The panel lifter's gripper must turn freely under its rope. The spindle you are to design hangs from the rope and carries a thrust bearing, on which the swivel's housing rests.

Datum is the bearing's underside. The bearing is a 51100: 10 mm bore, 24 mm outside, 9 mm high. On it lies the housing's roof, 8 mm thick with a 10.5 mm hole. Above the roof the rope's terminal screws on; it has an M8 female thread 15 mm deep and must not rub on the roof. Below the datum there is a bore of 24.5 mm, free for 9 mm down to the next piece. The rope can pull 1,991 N if a panel snags. The terminal has to be tightened while the spindle is held. It works indoors, in dust, and is handled by hirers.

The load passes from the bearing into a head, up a shank and into the terminal. I turn all of it from 17 mm hexagon bar, so the head gets its flats without milling, and they hold the spindle while the terminal is tightened. The head is 6 mm thick and leaves 3 mm free below it.

The shank is 9.98 mm, a close fit in the bearing's 10 mm bore. It is 18 mm long, against 17 mm for bearing and roof, so the terminal seats on the shoulder 1 mm clear of the housing.

The M8 stud is 13 mm long. Its thread relief, 6.2 mm across, is the weakest section: 1,991 N / 30 mm² = 66 MPa, about a third of the yield of stainless 304. Stainless steel needs no plating, which would spoil the fit of the shank.

The part in CadQuery (millimetres):

```python
"""Swivel spindle."""

import math
import cadquery as cq

M8_D, M8_CORE = 8, 6.8
RELIEF = 3  # width of thread reliefs
SWIVEL_ROOF = 8
THRUST_H = 9
SPINDLE_D, SPINDLE_L, SPINDLE_FLATS, SPINDLE_HEAD, SPINDLE_STUD = 9.98, SWIVEL_ROOF + THRUST_H + 1, 17, 6, 13

root = M8_CORE / 2 - 0.3
edge = M8_D / 2 - root

spindle = (
    cq.Workplane("XY")
    .workplane(offset=-SPINDLE_HEAD)
    .polygon(6, SPINDLE_FLATS / math.cos(math.pi / 6))
    .extrude(SPINDLE_HEAD)
    .faces(">Z")
    .workplane()
    .circle(SPINDLE_D / 2)
    .extrude(SPINDLE_L)
    # threaded end, from its relief at the shoulder to its chamfered tip
    .faces(">Z")
    .workplane()
    .circle(root)
    .extrude(RELIEF)
    .faces(">Z")
    .workplane()
    .circle(M8_D / 2)
    .extrude(SPINDLE_STUD - RELIEF)
    .faces(">Z")
    .edges()
    .chamfer(edge)
)

result = spindle
```
